- Purpose: hold a guard ring in front of the buttons of a hand-held control box. Two straps, one near each end of the box, do this.
- Datum: the box's back face and its long centre line.
- The box is 115 mm wide and 58 mm deep with its face plate; its back edges are rounded to 6 mm. For each strap it has two M6 threads in the back, 36 mm to each side of the centre line.
- The ring is 10 mm round steel bar. Its long sides run 66 mm to each side of the centre line, 91 mm in front of the back face.
- The tallest control ends 82 mm in front of the back face.
- Load: 100 N sideways on the ring, shared by the four places where the straps hold it.
- The box is laid down many times a day on one of its long sides, where it rests on the ring and on the rear corners of these parts.
- 300 a year.

A U round the back of the box reaches both sides of the ring with one piece. It is laser-cut from 3 mm S235, 25 mm wide, and bent twice. The legs stand 116 mm apart inside, which leaves 0.5 mm on each side of the box. Their outer faces are then 122 mm apart, just where the ring's bars touch them for welding.

The inside bend radius is 6 mm, like the box's edges. The rounded outside gives the box smooth heels to lie on.

The legs end 96 mm in front of the back face, level with the ring's front and 14 mm beyond the tallest control. With 25 N on each leg, bending at the screw holes, where 18.4 mm of width is left, is 25 × 91 / (18.4 × 3² / 6) = 82 MPa.

Two 6.6 mm holes, 36 mm to each side of the middle, take the M6 screws.

CAD program (CadQuery, mm):

```python
"""Pendant strap."""

import cadquery as cq

STRAP_WIDTH = 25
STRAP_T = 3
STRAP_BEND = 6
STRAP_GAP = 116
STRAP_SCREW_V = 36
RING_D = 10
RING_W = 91
CLEAR = {3: 3.4, 4: 4.5, 5: 5.5, 6: 6.6, 8: 9, 10: 11, 12: 13.5, 16: 17}

tip = RING_W + RING_D / 2

inside = (
    cq.Workplane("XY")
    .box(STRAP_WIDTH, STRAP_GAP, tip, centered=(True, True, False))
    .edges("|X and <Z")
    .fillet(STRAP_BEND)
)
strap = (
    cq.Workplane("XY", origin=(0, 0, -STRAP_T))
    .box(STRAP_WIDTH, STRAP_GAP + 2 * STRAP_T, tip + STRAP_T, centered=(True, True, False))
    .edges("|X and <Z")
    .fillet(STRAP_BEND + STRAP_T)
    .cut(inside)
    .faces("<Z")
    .workplane(origin=(0, 0, 0))
    .pushPoints([(0, -STRAP_SCREW_V), (0, STRAP_SCREW_V)])
    .hole(CLEAR[6])
)

result = strap
```
